This soft wiper is pushed onto a laboratory glass rod to collect wet precipitate from beakers. 100,000 are needed a year, at low cost.

- Mates with plain rods 5 to 6 mm across with rounded ends, entering along its axis. It must seal on them and keep the rod's end off the vessel.
- Wet push-on force: at most 30 N on a 6 mm rod. Wet hold: at least 5 N on a 5 mm rod. Removed by hand.
- Lies flat on the vessel's floor with the rod leaning somewhere between 30 and 50 degrees from upright, and reaches the far corner.
- Wipes a 12 mm strip in both directions. Bends 30 degrees either way under 0.2 to 1 N.
- Passes a 12 mm round opening; at most 70 mm long.
- Meets water, dilute acids and alkalis, and brief 70% ethanol, at 5 to 60 °C. No crevices outside.

Grip over a 1 mm range of rods calls for stretch, so this is one compression moulding in natural rubber of about 50 Shore A.

The blind bore tapers from 4.45 to 4.35 mm, which is 12% stretch at the mouth on the thinnest rod and 38% at the floor on the thickest; natural rubber bears that easily. An 8 mm socket with 15 mm of straight grip should hold a 5 mm rod with about 7 N, once trapped air is let out, and push onto a 6 mm rod at about 24 N, 7 N of it from that air. The mouth is rounded out to 6.2 mm to guide the rod in, and a domed floor 18 mm deep stops it.

A wider bore with a longer grip leaves no room for ordinary variation. At 4.8 mm, tapering to 4.6 mm, with 27 mm of grip, the same sums give about 6 N and 29 N, and a bore 0.1 mm off size misses one limit or the other. Moulded bores vary by about 0.15 mm, and rubber 5 Shore A too hard raises the 29 N to about 35 N. With the narrower bore, 0.15 mm either way still gives at least 5.1 N of hold and at most 27 N of push, and rubber 5 Shore A off gives at least 5.8 N and at most 29 N, so either variation alone stays within both limits. Both at their worst together would miss by up to 2 N, so a few tips from each batch are tried on 5 and 6 mm rods before it ships.

The socket ends 5.5 mm past the bore's floor, which makes the tip 50 mm long. Were it 12 mm longer, the added solid rubber beyond the rod's end would bend too, and 30 degrees would take only about 0.25 N, too near the 0.2 N limit.

A stepless 4 mm shoulder leads to a solid blade 10.5 mm wide, thinning from 4.6 to 3.2 mm, which bends 30 degrees at about 0.4 N. Its end is slanted 40 degrees, so it lies flat under a leaning rod, with a face 13.7 mm long.

The mould parts in the blade's mid-plane, leaving a 0.1 mm seam on the sides, away from the wiping edges. The parting also crosses the slanted end, midway between those edges; there the flash must be trimmed flush, as drawn, so that the end lies flat.

The model, in CadQuery:

```python
"""Tip. The moulding with the seam that its trimmed flash leaves."""

import math

import cadquery as cq

LENGTH = 50  # mouth to toe
SOCKET_D = 8
SOCKET_L = 23.5
BORE_D = 4.45  # at the mouth, where it still seals on the thinnest rod
BORE_END_D = 4.35  # 0.2 degrees of draft, as a steeper bore would not grip the thinnest rod
BORE_DEPTH = 18  # to the crown of the domed floor that stops the rod
LEAD_IN_R = 0.875  # opens the mouth wider than the thickest rod
SHOULDER_L = 4
SHOULDER_STEPS = 6
BLADE_W = 10.5
BLADE_ROOT_T = 4.6
BLADE_TOE_T = 3.2
BLADE_EDGE_R = 1.3
END_ANGLE = 40  # of the wiping end, from square
SEAM_W = 0.3
SEAM_H = 0.1
BLADE_X = SOCKET_L + SHOULDER_L
DOME_X = BORE_DEPTH - BORE_END_D / 2
END_FACE = cq.Plane(
    origin=(LENGTH, BLADE_W / 2 + SEAM_H, 0),
    xDir=(0, 0, 1),
    normal=(math.cos(math.radians(END_ANGLE)), -math.sin(math.radians(END_ANGLE)), 0),
)


def blend(at_socket, at_blade, t):
    """A size at the fraction t of the shoulder, tangent to socket and blade."""
    return at_socket + (at_blade - at_socket) * t * t * (3 - 2 * t)


def rounded_section(x, width, thickness, r):
    """A rectangle with rounded corners, square to the X axis."""
    y, z = width / 2, thickness / 2
    k = r * (1 - math.sqrt(0.5))  # from the sharp corner to the middle of its arc, along each side
    return (
        cq.Workplane("YZ", origin=(x, 0, 0))
        .moveTo(y, r - z)
        .lineTo(y, z - r)
        .threePointArc((y - k, z - k), (y - r, z))
        .lineTo(r - y, z)
        .threePointArc((k - y, z - k), (-y, z - r))
        .lineTo(-y, r - z)
        .threePointArc((k - y, k - z), (r - y, -z))
        .lineTo(y - r, -z)
        .threePointArc((y - k, k - z), (y, r - z))
        .close()
        .val()
    )


def socket_point(angle):
    """A point on the socket's circle."""
    a = math.radians(angle)
    return SOCKET_D / 2 * math.cos(a), SOCKET_D / 2 * math.sin(a)


def shoulder_sections():
    """From the socket's circle to the blade's root, each with four sides and four corners."""
    side = 2  # half the angle of the circle that runs into a flat of the blade
    circle = cq.Workplane("YZ", origin=(SOCKET_L, 0, 0)).moveTo(*socket_point(-side))
    for quarter in range(0, 360, 90):
        circle = circle.threePointArc(
            socket_point(quarter), socket_point(quarter + side)
        ).threePointArc(socket_point(quarter + 45), socket_point(quarter + 90 - side))
    sections = [circle.close().val()]
    for step in range(1, SHOULDER_STEPS + 1):
        t = step / SHOULDER_STEPS
        sections.append(
            rounded_section(
                SOCKET_L + t * SHOULDER_L,
                blend(SOCKET_D, BLADE_W, t),
                blend(SOCKET_D, BLADE_ROOT_T, t),
                blend(SOCKET_D / 2, BLADE_EDGE_R, t),
            )
        )
    return sections


def make_moulding(beyond_end):
    """The cavity's shape along +x: mouth at the origin, blade and parting in the XY plane."""
    # socket
    socket = cq.Workplane("YZ").circle(SOCKET_D / 2).extrude(SOCKET_L)

    # shoulder
    shoulder = cq.Solid.makeLoft(shoulder_sections())

    # blade, thinning toward the toe; solid inside
    blade = cq.Solid.makeLoft(
        [
            rounded_section(x, BLADE_W, thickness, BLADE_EDGE_R)
            for x, thickness in ((BLADE_X, BLADE_ROOT_T), (LENGTH, BLADE_TOE_T))
        ]
    )

    # slanted wiping end; moulded, not cut, with the parting midway between its wiping edges
    body = socket.union(shoulder).union(blade).cut(beyond_end)

    # blind bore with its lead-in
    dome_r = BORE_END_D / 2
    bore = (
        cq.Workplane("XY")
        .moveTo(BORE_DEPTH, 0)
        .lineTo(0, 0)
        .lineTo(0, BORE_D / 2)
        .lineTo(DOME_X, dome_r)
        .threePointArc(
            (DOME_X + dome_r * math.sqrt(0.5), dome_r * math.sqrt(0.5)), (BORE_DEPTH, 0)
        )
        .close()
        .revolve(360, (0, 0), (1, 0))
    )
    return (
        body.cut(bore)
        .faces("<X")
        .edges(cq.selectors.RadiusNthSelector(0))
        .fillet(LEAD_IN_R)
    )


beyond_end = cq.Workplane(END_FACE).rect(4 * BLADE_W, 4 * BLADE_W).extrude(LENGTH)
moulding = make_moulding(beyond_end)

# parting seam, rooted in the wall
root_y, socket_y, blade_y = SOCKET_D / 2 - SEAM_H, SOCKET_D / 2 + SEAM_H, BLADE_W / 2 + SEAM_H
seam = (
    cq.Workplane("XY")
    .moveTo(0, root_y)
    .lineTo(0, socket_y)
    .lineTo(SOCKET_L, socket_y)
    .bezier(
        [
            (SOCKET_L, socket_y),
            (SOCKET_L + SHOULDER_L / 3, socket_y),
            (BLADE_X - SHOULDER_L / 3, blade_y),
            (BLADE_X, blade_y),
        ]
    )
    .lineTo(LENGTH, blade_y)
    .lineTo(LENGTH, root_y)
    .close()
    .extrude(SEAM_W / 2, both=True)
)

result = moulding.union(seam).union(seam.mirror("XZ")).cut(beyond_end)
```
